- Carries the battery and camera in the nose of a small survey aircraft.
- Datum: x 0 on the centreline, y forward; positions in mm.
- It rests on nylon rails in two bonded shells, through an elastic glue bed. A bulkhead stands behind y 277.8 and side walls at x ±46; ahead of y 378 the nose closes in.
- Battery: 388 g, 56 mm wide and 70 mm long, front face at y 430 in its foremost place. It needs five places, 6 mm apart, to balance cameras of 96 to 200 g.
- The battery's handle has four pegs, 2.5 mm across by 3 mm long and 1.4 mm deep, with a 0.3 mm chamfer round the tip. They stand at x ±29.35, y 365 and 371 in the foremost place.
- A 16 mm strap goes round the battery at y 387.
- Camera: lens 26 mm, axis at y 300, in a soft foam collar 33 mm across that stands up through the floor; four snap-in mounts with 4.5 mm necks at x ±38, y 285 and 315.
- Loads from the battery: 23 N down in a 6 g landing; 114 N forward in a nose-first stop, with nothing close ahead of it in the rear places. 0 to 40 °C.
- 60 a year.

Everything this floor does can be done by a flat sheet with holes. Plywood 1.5 mm thick is light and stiff, and takes pegs and snap mounts directly.  Laser cutting makes all the openings in one pass.

The sheet is 88 mm wide and runs from y 278 to 424. Its front corners are cut back, to x ±22 at the front edge, where the nose closes in.

Six slots on each side, at 6 mm pitch, give the two pegs their five places. Each slot is 0.2 mm clear of its peg all round. The pegs take the sliding load, so the strap only has to hold the pack down. In a nose-first stop four pegs share 114 N, which puts about 10 MPa on the slots' edges. The 16 mm strap passes through slots 20 mm long.

The lens hole is 36 mm, which leaves 5 mm round the barrel for sway, and 1.5 mm round its foam collar. Two rounded openings on the centreline save weight.

The part in CadQuery (millimetres):

```python
"""Battery floor."""

import cadquery as cq

WEB = 0.8
PLY = 1.5
BOND, SLOT_PLAY = 0.1, 0.2  # glue line; play of a piece in its pocket
FRONT_BULKHEAD_Y = 277
FORMER_Y = 435
FLOOR_HALF = 44
FLOOR_TAPER = 378
FLOOR_NOSE = (22, 424)
BATTERY = (56, 70, 51)
BATTERY_PAD = 5
HANDLE_AT = 8
HANDLE = (14, 2.5)
PEG, PEG_PITCH, PACK_PLACES = (3, 1.4), 6, 5
STRAP_Y, STRAP, STRAP_X = 387, (16, 0.8), 29.5
CAMERA_Y = 300
LENS = (26, 13)
ISOLATOR_AT = (38, 15)
ISOLATOR_NECK = 4.5
BATTERY_Y = FORMER_Y - BATTERY_PAD - BATTERY[1] / 2
BATTERY_END = BATTERY_Y - BATTERY[1] / 2
HANDLE_Y, PEG_X = BATTERY_END + HANDLE_AT, BATTERY[0] / 2 + BOND + HANDLE[1] / 2
ISOLATORS = [(sx * ISOLATOR_AT[0], sy * ISOLATOR_AT[1]) for sx in (1, -1) for sy in (1, -1)]

back = FRONT_BULKHEAD_Y + WEB + SLOT_PLAY
outline = [
    (-FLOOR_HALF, back),
    (FLOOR_HALF, back),
    (FLOOR_HALF, FLOOR_TAPER),
    FLOOR_NOSE,
    (-FLOOR_NOSE[0], FLOOR_NOSE[1]),
    (-FLOOR_HALF, FLOOR_TAPER),
]
pegs = [(sx * PEG_X, HANDLE_Y + (0.5 - k) * PEG_PITCH) for sx in (1, -1) for k in range(PACK_PLACES + 1)]

result = (
    cq.Workplane("XY")
    .polyline(outline)
    .close()
    .extrude(PLY)
    .pushPoints([(STRAP_X, STRAP_Y), (-STRAP_X, STRAP_Y)])
    .slot2D(STRAP[0] + 4, 2.5, 90)
    .cutBlind(PLY)
    .pushPoints(pegs)
    .rect(HANDLE[1] + 2 * SLOT_PLAY, PEG[0] + 2 * SLOT_PLAY)
    .cutBlind(PLY)
    .pushPoints([(0, CAMERA_Y)])
    .circle((LENS[0] + 10) / 2)
    .cutBlind(PLY)
    .pushPoints([(x, CAMERA_Y + y) for x, y in ISOLATORS])
    .circle(ISOLATOR_NECK / 2)
    .cutBlind(PLY)
)

for y0, y1 in ((326, 352), (398, 416)):
    window = (
        cq.Workplane("XY")
        .center(0, (y0 + y1) / 2)
        .rect(26, y1 - y0)
        .extrude(PLY)
        .edges("|Z")
        .fillet(4)
    )
    result = result.cut(window)
```
